The brush roller of a robot vacuum is driven through a small gear case at its end. The case needs a cover that keeps hair out and steadies the idler gear's pin. Positions are from the idler's axis, heights from the case's base plate.
- Case rim at 11.2 mm. The rim's outline runs taut round the idler (radius 16.3) to the roller axis at (0, −20.1), radius 15, and to the motor at (−7.1, 15.9), radius 12.6.
- Idler pin: 2 mm, ending at 12.6. The idler ends at 10.2 and turns at about 2,070 rpm.
- Motor pinion ends at 10.9.
- Three 2.2 mm thread-forming screws at (±12.7, −10.8) and (6.5, 16.2), with heads 1.8 mm high.
- A wheel housing stands at 15.6.
- Pin load at the cover: about 6 N.
- 100,000 a year.

With only 6 N to carry, a flat ABS plate of 1.6 mm is enough. It follows the outline of the case's rim, 0.1 mm outside it, and has three screw holes of 2.5 mm. Two lie well within the outline; a 4.8 mm round carries the plate out round the third, at (6.5, 16.2).

The idler's pin also locates the cover. A 5.2 mm boss reaches 0.85 mm below the plate and stops 0.15 mm from the gear. On the outside it stands 1 mm proud. This makes room for a 2.04 mm hole deep enough for the pin's end yet closed by 1 mm, so no hair gets in. A 0.4 mm chamfer helps the pin find the hole.

The plate's top is at 12.8 and the boss ends at 13.8. Screw heads reach 14.6, still 1 mm short of the wheel housing.

All features lie along one direction, so a plain two-part mould with an edge gate makes it.

CAD program (build123d, mm):

```python
"""Roller gear cover. The idler's axis stands at x = -14, y = 39.1; z counts from the base plate's face on the roller's side, and points away from the roller."""

import math
from build123d import *

DRAFT = 0.6
CHAMFER = 0.4  # lead-in at the mouth of the pin's hole
SMALL = 2.2
MODULE = 0.6
PINION, WHEEL = 12, 46  # teeth of the motor's pinion and of the idler's large wheel
STAGE = MODULE * (PINION + WHEEL) / 2
CASE_WALL = 1.6
CASE_R = 16.5
NOSE_R = 12.8
PIN = 2
ROLLER = (-14, 19)
IDLER_TEETH, ROLLER_TEETH = 27, 40
IDLER = (ROLLER[0], ROLLER[1] + MODULE * (IDLER_TEETH + ROLLER_TEETH) / 2)
ROLLER_MOTOR_WAY = 114
ROLLER_COVER_SCREWS = [(ROLLER[0] + 12.7, 28.3), (ROLLER[0] - 12.7, 28.3), (-7.5, 55.3)]
ROLLER_CASE_TOP = 11.2


def polar(r, angle, about=(0, 0)):
    return (about[0] + r * math.cos(math.radians(angle)), about[1] + r * math.sin(math.radians(angle)))


def bearing_to(a, b):
    return math.degrees(math.atan2(b[1] - a[1], b[0] - a[0]))


def disc(d, *places):
    with BuildSketch() as sketch:
        with Locations(*(places or [(0, 0)])):
            Circle(d / 2)
    return sketch.sketch


def shape(points, r=0):
    turn = sum(a[0] * b[1] - a[1] * b[0] for a, b in zip(points, [*points[1:], points[0]]))
    with BuildSketch() as sketch:
        Polygon(*(points if turn > 0 else points[::-1]), align=None)
        if r:
            fillet(sketch.vertices(), r)
    return sketch.sketch


def hull(*circles):
    """The taut outline round circles (centre, radius), given counter-clockwise."""
    pairs = list(zip(circles, circles[1:] + circles[:1]))
    normals = [bearing_to(a, b) - math.degrees(math.acos((r - s) / math.dist(a, b))) for (a, r), (b, s) in pairs]
    with BuildSketch() as sketch:
        with BuildLine():
            for k, ((a, r), (b, s)) in enumerate(pairs):
                start, sweep = normals[k - 1], (normals[k] - normals[k - 1]) % 360
                ThreePointArc(*(polar(r, start + sweep * f, a) for f in (0, 0.5, 1)))
                Line(polar(r, normals[k], a), polar(s, normals[k], b))
        make_face()
    return sketch.sketch


def drawn(sketch, z0, z1, draft=DRAFT, on=Plane.XY):
    """The solids of a sketch at z0, drawn to z1 and narrowing by the draft on the way."""
    solids = []
    for face in sketch.faces():
        face = face if face.normal_at().Z > 0 else -face
        solid = Solid.extrude_taper(face, (0, 0, abs(z1 - z0)), draft) if draft else Solid.extrude(face, (0, 0, abs(z1 - z0)))
        solids.append(on.location * Pos(0, 0, z0) * (solid if z1 > z0 else solid.mirror(Plane.XY)))
    return Part(Compound(solids).wrapped)


def pad(sketch, z0, z1, draft=DRAFT, on=Plane.XY):
    add(drawn(sketch, z0, z1, draft, on))


def pocket(sketch, z0, z1, draft=DRAFT, on=Plane.XY):
    add(drawn(sketch, z0, z1, draft, on), mode=Mode.SUBTRACT)


def hole(sketch, z0, z1, on=Plane.XY):
    pocket(sketch, z0, z1, 0, on)


def spun(profile, angle=360):
    """The solid of a profile (r, z), or of its sketch, turned about z."""
    return Solid.revolve(Plane.XZ * (profile if isinstance(profile, Sketch) else shape(profile)).face(), angle, Axis.Z)


def lead_in(d, places, mouth, depth):
    """Chamfers the mouths of bores; depth is negative where they run down."""
    cone = spun([(0, mouth), (d / 2 + abs(depth), mouth), (d / 2 - 0.1, mouth + depth + math.copysign(0.1, depth)), (0, mouth + depth + math.copysign(0.1, depth))])
    add([Pos(at) * cone for at in places], mode=Mode.SUBTRACT)


def clearance(screw, places):
    return disc(screw + 0.3, *places)


ROLLER_MOTOR = polar(STAGE, ROLLER_MOTOR_WAY, IDLER)


def roller_case_outline(inset=0):
    return hull((ROLLER, 15.2 - inset), (IDLER, CASE_R - inset)) + hull((IDLER, CASE_R - inset), (ROLLER_MOTOR, NOSE_R - inset))


top = ROLLER_CASE_TOP + CASE_WALL
with BuildPart() as cover:
    pad(roller_case_outline(0.1) + disc(4.8, *ROLLER_COVER_SCREWS), ROLLER_CASE_TOP, top, 0)
    pad(disc(5.2, IDLER), ROLLER_CASE_TOP, ROLLER_CASE_TOP - 0.85)
    pad(disc(5.2, IDLER), top, top + 1)
    hole(clearance(SMALL, ROLLER_COVER_SCREWS) + disc(PIN + 0.04, IDLER), 0, top)  # the pin's hole is blind
    lead_in(PIN + 0.04, [IDLER], ROLLER_CASE_TOP - 0.85, CHAMFER)

result = cover.part
```
